On a folding cargo drone, an arm's leads drop out of a 25 mm round cable bore through a window in the underside of a metal frame corner, and they slide there whenever the arm is folded; this part keeps them off the metal edges. The window is 30 mm long, in the direction of the bore, and 21 mm wide, with 4.5 mm corner radii, and the wall is 5 mm thick on its centre line, growing to 10.7 mm at the long sides because the bore is round. Two 6.5 mm power leads and a 4 mm signal lead pass side by side, 17.1 mm over all, with a 2 mm lead beside them; there is at least 4 mm of flat underside round the window, and 320 are needed a year.

The leads need a smooth, insulating mouth that takes little of the window. I print it from PA12 powder, since 320 a year don't call for a mould and the thin wall prints as it is. The print comes out grainy, so its inside and both mouths must be rubbed smooth with fine emery cloth before it is glued in.

The sleeve is 29.5 × 20.5 mm, 0.25 mm clear all round for glue. A 1.2 mm wall leaves 27.1 × 18.1 mm inside, enough for the 17.1 mm row of leads. A lip 1.5 mm thick, reaching 1.5 mm past the window, sets the depth from below. Powder prints scatter by about ±0.3 mm, so with only 0.1 mm clear all round a sleeve could come out 0.1 mm too big for the window. With 0.25 mm, the biggest print still leaves 0.1 mm all round for glue, and the smallest 0.4 mm. An inside that comes out 0.3 mm small is still 17.8 mm wide and passes the row of leads.

The leads turn over the short edges, so the sleeve is 7.5 mm high and stands 2.5 mm past the 5 mm wall there. Along the long sides the top 3 mm of the window stays bare. Both inner mouths are rounded by 0.8 mm.

CAD program (OpenSCAD, mm):

```openscad
// Window liner.

$fn = 96;

window = [30, 21, 4.5];              // length, width, corner radius
liner_wall = 1.2;
liner_lip = 1.5;
liner_h = 7.5;
liner_play = 0.25;                   // all round in the window; a print 0.3 over size still leaves 0.1 for glue
rim_fillet = 0.8;
fillet_steps = 16;
eps = 0.01;

bore_inset = liner_wall + liner_play;

// Hull of the children, set at the corner centres of the window grown by this much
module at_corners(grown) {
    corner = window[2] + grown;
    x = window[0] / 2 + grown - corner;
    y = window[1] / 2 + grown - corner;
    hull()
        for (sx = [-1, 1], sy = [-1, 1])
            translate([sx * x, sy * y, 0])
                children();
}

module block(grown, height) {
    at_corners(grown)
        cylinder(h = height, r = window[2] + grown);
}

// Rounds the rim of the bore, in a face at z = 0 that looks up
module rim_cutter() {
    bore_r = window[2] - bore_inset;
    function rim_z(i) = rim_fillet * (sin(90 * i / fillet_steps) - 1);
    function rim_r(i) = bore_r + rim_fillet * (1 - cos(90 * i / fillet_steps));

    for (i = [0 : fillet_steps - 1])
        at_corners(-bore_inset) {
            translate([0, 0, rim_z(i)])
                cylinder(h = rim_z(i + 1) - rim_z(i), r1 = rim_r(i), r2 = rim_r(i + 1));
            translate([0, 0, rim_z(i + 1)])
                cylinder(h = eps - rim_z(i + 1), r = rim_r(i + 1));
        }
}

difference() {
    translate([0, 0, -liner_lip]) {
        block(-liner_play, liner_lip + liner_h);
        block(liner_lip, liner_lip);
    }

    translate([0, 0, -liner_lip - eps])
        block(-bore_inset, liner_lip + liner_h + 2 * eps);

    translate([0, 0, liner_h])
        rim_cutter();
    translate([0, 0, -liner_lip])
        mirror([0, 0, 1])
            rim_cutter();
}
```
